Each end of a servo motor's stator stack needs a cap that insulates it and holds the coil heads; with two per motor, 4,000 are used a year. From the stack's end face and axis: nine teeth, 11 mm wide, point inward to a 58 mm bore, their shoes ending at 31.5 mm radius, and the slots reach out to 44 mm radius. The housing's bore is 100 mm round the stack and in front of it, and 98 mm behind it; the rotor is 56.8 mm across. The coils wound over the teeth build up 7.3 mm, and the wire must stay 3 mm from the iron along any surface. Paper liners, 0.4 mm thick, insulate the slots and run on through the cap, 3 mm past the stack. At the front, the rim of an end shield, from 45.3 to 49.5 mm radius, stands 13.5 mm from the stack, and the cap must stop the stack from creeping more than half a millimetre towards it. The same cap has to fit both ends. The winding runs at 400 V, and the material must be self-extinguishing to V0.

The shape follows the stack: a ring over the yoke and nine spokes over the teeth, all 3 mm thick, which is the distance asked for between wire and iron. On each tooth's shoe a cheek rises to 10.3 mm, and a 2 mm wall stands around the yoke. The 7.3 mm of coil lies between them and can slip neither into the rotor nor against the housing.

The bore is 58.6 mm, set back a little from the iron, and the outside is 96 mm, so the cap never touches the housing.

Three pegs of 3 mm rise to 13.2 mm and stop 0.3 mm short of the end shield. If the stack creeps, they meet the shield first. At the rear they stand free, so one tool serves both ends.

I mould it in glass-filled PBT of class V0. It parts on its flat underside, and all walls have 1° of draft.

The model, in build123d:

```python
"""Stator end cap. Covers one end of the stack; a cheek on each tooth's shoe and a wall round the yoke keep the coil heads in."""

from math import cos, pi, radians, sin, tan
from build123d import *

DRAFT = 1  # degrees, where slope() is given no other


def polar(radius, angle, centre=(0, 0)):
    return centre[0] + radius * cos(radians(angle)), centre[1] + radius * sin(radians(angle))


FRAME_FRONT = -42.5
SPIGOT_LENGTH = 6
STACK_REAR = -122
STACK_LENGTH = 60
STACK_FRONT = STACK_REAR + STACK_LENGTH
SLOTS, STATOR_BORE, TOOTH_WIDTH, TOOTH_SHOE, SLOT_OPENING, YOKE_R = 9, 58, 11, 31.5, 3, 44
SHOE_TIP = STATOR_BORE / 2 + 1.5
END_CAP, END_CAP_BORE, END_CAP_D, END_CAP_WALL, END_CAP_DRAFT = 3, 58.6, 96, 2, 1
STOP_PEGS, STOP_PEG_D, STOP_PEG_GAP = [polar(46.2, 60 + 120 * k) for k in range(3)], 3, 0.3  # they keep the stack from creeping toward the front shield
COIL_THICK = 7.3
COIL_HEAD = END_CAP + COIL_THICK


def prism(outline, start, end, draft=0, mode=Mode.ADD):
    """An outline drawn from one station to another, narrowing by the draft."""
    with BuildPart() as block:
        extrude([f if f.normal_at().Z > 0 else -f for f in outline.faces()], amount=abs(end - start), taper=draft)
        if end < start:
            mirror(about=Plane.XY, mode=Mode.REPLACE)
    add(block.part.moved(Location((0, 0, start))), mode=mode)


def turned(profile, at=(0, 0), mode=Mode.ADD):
    """A profile of (diameter, station) revolved about an axis along Z."""
    with BuildSketch(Plane(origin=(*at, 0), x_dir=(1, 0, 0), z_dir=(0, -1, 0))) as section:
        with BuildLine():
            Polyline([(d / 2, z) for d, z in profile], close=True)
        make_face()
    revolve(section.sketch, Axis((*at, 0), (0, 0, 1)), mode=mode)


def discs(diameter, places=((0, 0),)):
    with BuildSketch() as outline:
        with Locations(*places):
            Circle(diameter / 2)
    return outline.sketch


def slope(length, draft=DRAFT):
    return abs(length) * tan(radians(draft))


def slot_outline():
    """One winding slot, between the tooth along X and the next."""
    half, pitch = TOOTH_WIDTH / 2, 360 / SLOTS
    side = [Vector(STATOR_BORE / 2 - 2, -SLOT_OPENING / 2).rotate(Axis.Z, pitch / 2), Vector(SHOE_TIP, -SLOT_OPENING / 2).rotate(Axis.Z, pitch / 2),
            Vector(TOOTH_SHOE, half), Vector((YOKE_R ** 2 - half ** 2) ** 0.5, half)]
    other = [Vector(p.X, -p.Y).rotate(Axis.Z, pitch) for p in side]
    with BuildSketch() as outline:
        with BuildLine():
            Polyline(*other[::-1], *side)
            ThreePointArc(side[-1], polar(YOKE_R, pitch / 2), other[-1])
        make_face()
    return outline.sketch


def stator_outline(bore, outside):
    slot = slot_outline()
    with BuildSketch() as outline:
        Circle(outside / 2)
        Circle(bore / 2, mode=Mode.SUBTRACT)
        with PolarLocations(0, SLOTS):
            add(slot, mode=Mode.SUBTRACT)
    return outline.sketch


wall, lean, eased = 2 * YOKE_R + 0.6, 2 * slope(COIL_THICK, END_CAP_DRAFT), 2 * slope(END_CAP, END_CAP_DRAFT)
with BuildSketch() as tooth:
    add(stator_outline(END_CAP_BORE, END_CAP_D))
    Polygon((0, 0), *[(YOKE_R - 1, way * (YOKE_R - 1) * tan(pi / SLOTS)) for way in (-1, 1)], align=None, mode=Mode.INTERSECT)
    with Locations((YOKE_R, 0)):
        Rectangle(3, TOOTH_WIDTH)
with BuildPart() as spoke:
    prism(tooth.sketch, 0, COIL_HEAD, END_CAP_DRAFT)
    with BuildSketch(Plane.XZ):
        Polygon((TOOTH_SHOE, END_CAP), (END_CAP_D, END_CAP), (END_CAP_D, COIL_HEAD), (TOOTH_SHOE - lean / 2, COIL_HEAD), align=None)
    extrude(amount=YOKE_R, both=True, mode=Mode.SUBTRACT)
with BuildPart() as part:
    turned([(2 * YOKE_R, 0), (END_CAP_D, 0), (END_CAP_D - eased, END_CAP), (wall + 2 * END_CAP_WALL, END_CAP), (wall + 2 * END_CAP_WALL - lean, COIL_HEAD), (wall + lean, COIL_HEAD),
            (wall, END_CAP), (2 * YOKE_R + eased, END_CAP)])
    with PolarLocations(0, SLOTS):
        add(spoke.part)
    prism(discs(STOP_PEG_D, STOP_PEGS), END_CAP, FRAME_FRONT - SPIGOT_LENGTH - STOP_PEG_GAP - STACK_FRONT, END_CAP_DRAFT)

result = part.part
```
